Foot of a 60 kg robot arm, 600 a year, IP54. Heights in mm from the floor, on axis 1.

- Stand: 270 across, eight M10 on a 210 circle from 22.5°, two 8 mm dowels on 214 at 90° and 270°.
- Shoulder drive, from above: output face at 37, twelve M8 on a 92 circle from 15°, a 6 mm dowel at radius 46 and 0°, a centring flange 55.96 across reaching 9 down. Its nose, 159.85 across, turns inside your part up to 82; at 82.5 a band 184 across begins, which must not rub. An X-ring of 2.62 section seals on the nose.
- Below: a closing plate 192 across, 2 thick, on a 1 mm gasket, with eight M3 button screws on a 182 circle.
- Supply socket: centre at 28, at 180°, midway between two bolts, flange 54 × 34, insert 29 × 23, four M3 at 44 × 22. Its wires run inside to the axis.
- Earth lead: a ring terminal under an M3 screw, inside, driven from below at radius 62 and 210°.

Peak tilting moment is 882 N m.

A bell with a web across it joins stand and drive. I sand-cast it in A356 round one core, mill it from below, from above and at the socket, then paint it.

The outside runs from 236 at the floor to 184 at the neck. Eight pockets, open upward and outward, give access to the bolts over a foot 14 thick. The worst bolt sees 4 × 882 ÷ (8 × 0.21) = 2.1 kN.

The web, 10 thick, carries the drive; its 56 bore centres the flange before the dowel arrives. Above it the bore is 160.5. A groove 164.5 × 3.2 squeezes the X-ring by 11 %.

Below the web a wiring room 172 across leads to the socket. The way there, 30 wide, rises 7 into the web from 60 off the axis outward, and leaves only 3 of its thickness. The floor recess is 5 deep, so the plate's screw heads stay 0.5 off the stand. The socket's flat is 56 wide, which leaves 2.3 of wall toward each neighbouring bolt pocket.

CAD program (build123d, mm):

```python
"""Base."""

import math
from build123d import *

SHOULDER_HEIGHT = 262
EDGE = 0.3  # broken edges of turned pieces
LEAD_IN = 0.5  # mouths of seats in the castings
CAST_FILLET = 2.5
PIN_FIT = 0.02  # a dowel's hole is so much under its size where it is pressed in, and over where it slides
SEAT_PLAY = 0.15  # of a drive in its housing
SPIGOT = 2.5
LIP = 1  # shoulders beside the rotor's bearings
NOSE_WEB = 3  # of a rotor shaft, between its seal's bore and its circlip's groove
SPRING_HEIGHT = 1.5  # wave spring as fitted
NOSE_GAP, SEAL_LAND = 0.25, 1.5  # between a link's bore and its drive; from the link's mouth to the groove of its X-ring
SHIM = 0.8  # under each encoder ring; picked from 0.3 to 1.3 in steps of 0.1, one sheet or two, to set the air between ring and encoder chip
BOARD = 1.6
STANDOFF = 10
CLAMP = 1.5
WASHER = 0.5
PITCH = {2.5: 0.45, 3: 0.5, 4: 0.7, 5: 0.8, 6: 1, 8: 1.25, 10: 1.5, 12: 1}  # M12 is the fine thread of sockets and buttons
CLEAR = {2.5: 2.9, 3: 3.4, 4: 4.5, 5: 5.5, 6: 6.6, 8: 9, 10: 11}


class Module:
    """The sizes of one two-axis module. Its two drives are alike.

    In a module, barrel A carries the cap and opens toward +y, barrel B opens toward -z.
    In a drive, z = 0 is the output face, and depths run from there into the housing.
    clock: length of the dowel that clocks a drive, and its reach into the housing. Seals: bore, outside, width.
    x_ring: the joint seal's AS568 number, bore and section. x_groove: diameter and width of its groove. recess_blends: at the rim and the floor of the cap's recess.
    spring: waves, free height, newtons. reader: the output's encoder chip, its pole width and the step between its two tracks. output_pairs: the pole pairs of its master track.
    laminate: the drive board's thickness. deck: its back, along the cap's axis. ear: from and to which radius, and how wide, the heat plate lies on the housing.
    bridge: x and y of a motor socket, and the pitch of its three rows of transistors. way_round: where the leads pass the board's edge.
    """

    def __init__(self, **sizes):
        vars(self).update(sizes)
        self.mouth_a, self.mouth_b = self.seam_a - self.band, self.seam_b - self.band
        self.output_a, self.output_b = self.seam_a + self.nose, self.seam_b + self.nose
        self.rim_d = self.body - SEAT_PLAY
        self.spline_rear = self.output_width + self.cup
        self.spline_front = self.spline_rear - self.spline_width
        self.casing_front = self.spline_rear + self.plate
        self.seat = self.casing_front + self.flange
        self.plate_front, self.plate_floor = self.spline_rear - SPIGOT, self.spline_rear + 0.5
        self.front_bearing = self.plate_floor + self.cam_seal[2] + LIP + SPRING_HEIGHT
        self.stack_front = self.casing_front + SPIGOT + 1 + self.winding
        self.stack_rear = self.stack_front + self.stack
        self.floor = self.stack_rear + self.winding + 1
        self.rear_bearing = self.floor + LIP
        self.casing_rear = self.rear_bearing + self.bearing[2]
        self.brake_rear = self.casing_rear + self.brake_width
        self.shaft_front, self.shaft_rear = self.spline_front - math.ceil(self.clip[2]) - NOSE_WEB - self.tube_seal[2], self.brake_rear + 4.5
        self.cam_rear = self.spline_rear - 0.3
        self.support_rear = self.shaft_rear - 0.5 - SHIM
        self.support_front = self.support_rear - self.tube_bearing[2]
        self.tube_rear = self.shaft_rear + 3.7
        self.board_front = self.brake_rear + STANDOFF
        self.board_rear = self.board_front + BOARD
        self.clamp_rear = self.board_rear + WASHER + CLAMP
        self.key_depths = (self.spline_front + 1 + self.key[1] / 2, self.casing_rear + 1 + self.key[1] / 2)


SHOULDER = Module(
    name="Shoulder", barrel=184, belly=208, band=14, seam_a=118, seam_b=180, wall=9, blend=11,
    rim_y=-52, rim_slant=30, cap_tilt=4, cap_face=107, cap_top=194, cap_round=3, cap_wall=3, recess=(128, 76, 7), recess_blends=(15, 15),
    cap_screw=4, cap_circle=182, notches=(56, 75, 101),  # height of the screw seats along the cap's axis: away from barrel B, at the sides, toward it
    short_inset=2,  # the short screw, toward barrel B, stands so far inside the circle that the gasket runs on outside it
    cover=(164, 17), cover_y=205, opening=124, cover_circle=146,
    nose=45, body=160, circle=146, screws=16, screw=6, mount_length=110, tie_length=90, boss=16, pilot=130, clock=(40, 10),  # drive
    output=114, output_width=28, outer_front=7, link_circle=92, link_screws=12, link_screw=8, link_length=25, web=10, dowel=6, dowel_length=16,
    gear=45, ratio=160, pitch_d=114.3, cup=52, spline_width=19, hub=(72, 8), hub_circle=54, hub_screws=8, hub_screw=10, hub_length=20,
    plate=5, flange=12.5, casing=124, stator=115, stack=25, winding=6.5, air=87, rotor=72, slots=24, lead_r=52, lead=3.5,
    bearing=(45, 58, 7), tube_bearing=(30, 37, 4), shaft_bore=33, abutment=(50, 53), key=(4, 10), clip=(1.75, 42.5, 1.85), tube_bore=25, tube_flange=(56, 9), tube_circle=44, tube_length=16,
    cam_seal=(50, 58, 4), tube_seal=(32, 42, 4), spring=(6, 2.3, 150), x_ring=("165", 164.77, 2.62), x_groove=(164.5, 3.2), reader=("iC-MU", 1.28, 3.6), output_pairs=64, output_ring=56, pole_pairs=80,
    brake=96, brake_width=15, brake_circle=87, small=4, brake_length=20, post_circle=72, encoder_board=82,
    drive_board=136, laminate=2, deck=58, heat_plate=6, ear=(84, 94, 30), ear_angle=-35, ear_screw=12, bridge=(52, 16, 12), board_holes=[(19, 22), (-19, 22), (46, -28), (-46, -28)], way_round=76,
    rated=447, peak=882, speed=80, motor_torque=4.3, motor_rpm=2150, motor_amps=25, brake_torque=5, brake_watts=14, plug=50)
ELBOW = Module(
    name="Elbow", barrel=116, belly=124, band=17, seam_a=96, seam_b=152, wall=6, blend=10,
    rim_y=-33, rim_slant=26, cap_tilt=-1, cap_face=69, cap_top=103, cap_round=7, cap_wall=2.5, recess=(80, 74, 3), recess_blends=(4, 1),
    cap_screw=3, cap_circle=102, notches=(55, 55, 64),
    short_inset=3.5,
    cover=(103, 17), cover_y=160, opening=76, cover_circle=86,
    nose=24, body=107, circle=99, screws=16, screw=4, mount_length=70, tie_length=60, boss=14, pilot=90, clock=(28, 8),  # drive
    output=78, output_width=19.5, outer_front=7, link_circle=62, link_screws=12, link_screw=5, link_length=16, web=7, dowel=4, dowel_length=10,
    gear=32, ratio=160, pitch_d=81.3, cup=38, spline_width=14, hub=(52, 5), hub_circle=39, hub_screws=8, hub_screw=8, hub_length=16,
    plate=3.5, flange=7, casing=90, stator=85, stack=23, winding=5.5, air=63, rotor=51, slots=18, lead_r=37, lead=2.9,
    bearing=(35, 44, 5), tube_bearing=(20, 27, 4), shaft_bore=23, abutment=(38.5, 41), key=(3, 10), clip=(1.5, 33, 1.6), tube_bore=16, tube_flange=(40, 6), tube_circle=30, tube_length=12,
    cam_seal=(40, 47, 4), tube_seal=(22, 28, 4), spring=(5, 2.2, 80), x_ring=("046", 107.67, 1.78), x_groove=(109.9, 2.4), reader=("iC-MU150", 1.5, 3.6), output_pairs=32, output_ring=34, pole_pairs=60,
    brake=66, brake_width=13, brake_circle=59, small=3, brake_length=16, post_circle=58, encoder_board=67,
    drive_board=90, laminate=BOARD, deck=39, heat_plate=5, ear=(42.5, 52, 20), ear_angle=-33, ear_screw=12, bridge=(31, 11, 12), board_holes=[(0, 20), (29, -19), (-29, -19)], way_round=48.5,
    rated=216, peak=372, speed=120, motor_torque=2.4, motor_rpm=3200, motor_amps=21, brake_torque=2.5, brake_watts=10, plug=30)
BASE_D, BASE_SKIRT = 236, 28
BASE_HEIGHT = SHOULDER_HEIGHT - SHOULDER.seam_b
BASE_WAIST = (104, 58)  # radius and height of a point of the bell
BASE_ROOM = 172
FOOT_CIRCLE, FOOT_BOLTS, FOOT_BOLT, FOOT_POCKET, FOOT_HEIGHT = 210, 8, 10, 21, 14
FOOT_DOWEL, FOOT_DOWEL_DEPTH = 8, 12
FLOOR_PLATE_D = 192
FLOOR_RECESS = 5
FLOOR_CIRCLE = 182
FLOOR_SCREWS = 8
SOCKET_FLAT, SOCKET_Z = 101, 28  # the flat that carries the supply socket
SOCKET_SEAT = 56  # width of that flat; it leaves a wall toward the bolt pocket on each side
SOCKET_WINDOW, SOCKET_SCREWS = (30, 24), (44, 22)
WIRE_WAY = (18, 41)
SOCKET_FLANGE = (54, 34, 3)
BRACKET_SPAN = 54


def polar(r, angle):
    return r * math.cos(math.radians(angle)), r * math.sin(math.radians(angle))


def ring_of(circle, count, start=0):
    return [polar(circle / 2, start + 360 * k / count) for k in range(count)]


def broken(corners, edge=EDGE):
    """A lathe profile (diameter, z) as (radius, z), with every square outside corner chamfered."""
    points = [Vector(d / 2, z) for d, z in corners]
    sense = sum(a.cross(b).Z for a, b in zip(points, points[1:] + points[:1]))
    out = []
    for before, here, after in zip(points[-1:] + points, points, points[1:] + points[:1]):
        a, b = here - before, after - here
        if a.normalized().cross(b.normalized()).Z * math.copysign(1, sense) > 0.99 and min(a.length, b.length) > 2.2 * edge and here.X > 0:
            out += [here - a.normalized() * edge, here + b.normalized() * edge]
        else:
            out.append(here)
    return [(p.X, p.Y) for p in out]


def turned(corners, edge=EDGE, rounds=()):
    """The solid that a lathe profile sweeps about z; rounds: the corners that take a casting's fillet."""
    with BuildPart() as piece:
        with BuildSketch(Plane.XZ) as profile:
            with BuildLine():
                Polyline(broken(corners, edge) if edge else [(d / 2, z) for d, z in corners], close=True)
            make_face()
            if rounds:
                fillet([profile.vertices().sort_by_distance((corners[k][0] / 2, corners[k][1]))[0] for k in rounds], CAST_FILLET)
        revolve(profile.sketch, axis=Axis.Z)
    return piece.part


def pins(spots, d, z0, z1):
    """Upright rounds from z0 to z1: bosses, or the room of holes."""
    return [Solid.make_cylinder(d / 2, abs(z1 - z0), Plane((x, y, min(z0, z1)))) for x, y in spots]


def tap_depth(d, length):
    """How deep a blind hole is drilled for a thread of that length."""
    return length + 3 * PITCH[d]


def tapped(spots, d, z, length):
    """The room of blind tapped holes that start at z; a negative length runs downward."""
    way, core = math.copysign(1, length), d - PITCH[d]
    deep = tap_depth(d, abs(length))
    hole = turned([(0, 0), (d, 0), (d, length), (core, length), (core, way * deep), (0, way * (deep + 0.3 * core))], 0)
    return [Pos(x, y, z) * hole for x, y in spots]


def dowel_seats(spots, d, z0, z1, play=PIN_FIT):
    """The room of holes that a dowel slides into at z0, with their lead-in."""
    way, d = math.copysign(1, z1 - z0), d + play
    hole = turned([(0, z0), (d + 2 * LEAD_IN, z0), (d, z0 + way * LEAD_IN), (d, z1), (0, z1)], 0)
    return [Pos(x, y) * hole for x, y in spots]


def placed(where, shapes):
    return [where * s for s in shapes]


def drive_b(m):
    return Plane((0, 0, -m.output_b), x_dir=(1, 0, 0), z_dir=(0, 0, -1)).location


def link_holes(m):
    return ring_of(m.link_circle, m.link_screws, 180 / m.link_screws)


def dowel_hole(m):
    return [(m.link_circle / 2, 0)]


def bracket_holes(m, angle):
    """Between the link's screws, on the side where the harness leaves."""
    half = 60 if m is ELBOW else 30
    return [polar(BRACKET_SPAN / 2 / math.sin(math.radians(half)), angle + side * half) for side in (-1, 1)]


def link_bore(m):
    return m.body + 2 * NOSE_GAP


def seal_groove(m, mouth, way):
    """The groove of a joint's X-ring, as a part of a bore's profile that runs that way from its mouth"""
    (d, wide), near = m.x_groove, mouth + way * SEAL_LAND
    return [(link_bore(m), near), (d, near), (d, near + way * wide), (link_bore(m), near + way * wide)]


def link_seat(m):
    """The bore of a link that goes over a drive's nose, with the groove of its seal and its pilot"""
    face, bore = -m.nose, link_bore(m)
    return [(0, face), (bore + 2 * LEAD_IN, face), (bore, face + LEAD_IN), *seal_groove(m, face, 1),
            (bore, 0), (m.tube_flange[0] + 2 * LEAD_IN, 0), (m.tube_flange[0], LEAD_IN), (m.tube_flange[0], m.web + 0.5), (0, m.web + 0.5)]


def link_cuts(m, bracket=None):
    """All that is machined at the end of a link, in the drive's axes."""
    seat = link_seat(m)
    cuts = [turned([(0, -m.nose - 1), (seat[1][0], -m.nose - 1), *seat[1:]], 0), *pins(link_holes(m), CLEAR[m.link_screw], 0, m.web + 0.5), *dowel_seats(dowel_hole(m), m.dowel, 0, m.web + 0.5)]
    return cuts + (pins(bracket_holes(m, bracket), 3, 0, m.web + 0.5) if bracket is not None else [])


BASE_DRIVE = Pos(0, 0, SHOULDER_HEIGHT) * drive_b(SHOULDER)
BASE_WEB = SHOULDER_HEIGHT - SHOULDER.output_b - SHOULDER.web
BASE_EARTH = [polar(62, 150)]
SOCKET_PLANE = Plane((-SOCKET_FLAT, 0, SOCKET_Z), x_dir=(0, -1, 0), z_dir=(-1, 0, 0))


def foot_holes():
    return ring_of(FOOT_CIRCLE, FOOT_BOLTS, 180 / FOOT_BOLTS)


def foot_dowels():
    return ring_of(FOOT_CIRCLE + 4, 2, 90)


def floor_holes():
    return ring_of(FLOOR_CIRCLE, FLOOR_SCREWS, 180 / FLOOR_SCREWS)


def socket_holes():
    return [(x * SOCKET_SCREWS[0] / 2, y * SOCKET_SCREWS[1] / 2) for x in (-1, 1) for y in (-1, 1)]


def base_outside():
    with BuildPart() as bell:
        with BuildSketch(Plane.XZ) as profile:
            with BuildLine():
                skirt, neck = (BASE_D / 2 - 0.6, BASE_SKIRT), (SHOULDER.barrel / 2, BASE_HEIGHT)
                Polyline(neck, (0, BASE_HEIGHT), (0, 0), (BASE_D / 2, 0), skirt)
                ThreePointArc(skirt, BASE_WAIST, neck)
            make_face()
        revolve(profile.sketch, axis=Axis.Z)
    return bell.part


with BuildPart() as base:
    add(base_outside())
    add(turned([(0, 0), (FLOOR_PLATE_D + 1, 0), (FLOOR_PLATE_D + 1, FLOOR_RECESS), (BASE_ROOM, FLOOR_RECESS), (BASE_ROOM - 1, BASE_WEB), (0, BASE_WEB)], 0, [4]), mode=Mode.SUBTRACT)
    add(placed(BASE_DRIVE, link_cuts(SHOULDER) + pins(BASE_EARTH, 3, 0, SHOULDER.web)), mode=Mode.SUBTRACT)
    with BuildSketch(Plane.XY.offset(FOOT_HEIGHT)):
        with PolarLocations(FOOT_CIRCLE / 2 + FOOT_POCKET, FOOT_BOLTS, 180 / FOOT_BOLTS):
            SlotCenterToCenter(2 * FOOT_POCKET, FOOT_POCKET)
    extrude(amount=BASE_HEIGHT, mode=Mode.SUBTRACT)
    add(pins(foot_holes(), CLEAR[FOOT_BOLT], 0, FOOT_HEIGHT), mode=Mode.SUBTRACT)
    add(pins(foot_dowels(), FOOT_DOWEL, 0, FOOT_DOWEL_DEPTH) + tapped(floor_holes(), 3, FLOOR_RECESS, 8), mode=Mode.SUBTRACT)
    with BuildSketch(SOCKET_PLANE):
        with Locations((0, -SOCKET_Z / 2)):
            RectangleRounded(SOCKET_SEAT, SOCKET_FLANGE[1] + SOCKET_Z + 4, 6)
    extrude(amount=BASE_D / 2 - SOCKET_FLAT, mode=Mode.SUBTRACT)
    with BuildSketch(SOCKET_PLANE):
        RectangleRounded(*SOCKET_WINDOW, 6)
    extrude(amount=-(SOCKET_FLAT - BASE_ROOM / 2 + 2), mode=Mode.SUBTRACT)
    with BuildSketch(SOCKET_PLANE):
        with Locations((0, (WIRE_WAY[0] - SOCKET_WINDOW[1]) / 2)):
            RectangleRounded(SOCKET_WINDOW[0], WIRE_WAY[0], 6)
    extrude(amount=-WIRE_WAY[1], mode=Mode.SUBTRACT)
    add(placed(SOCKET_PLANE.location, tapped(socket_holes(), 3, 0, -8)), mode=Mode.SUBTRACT)

result = base.part
```
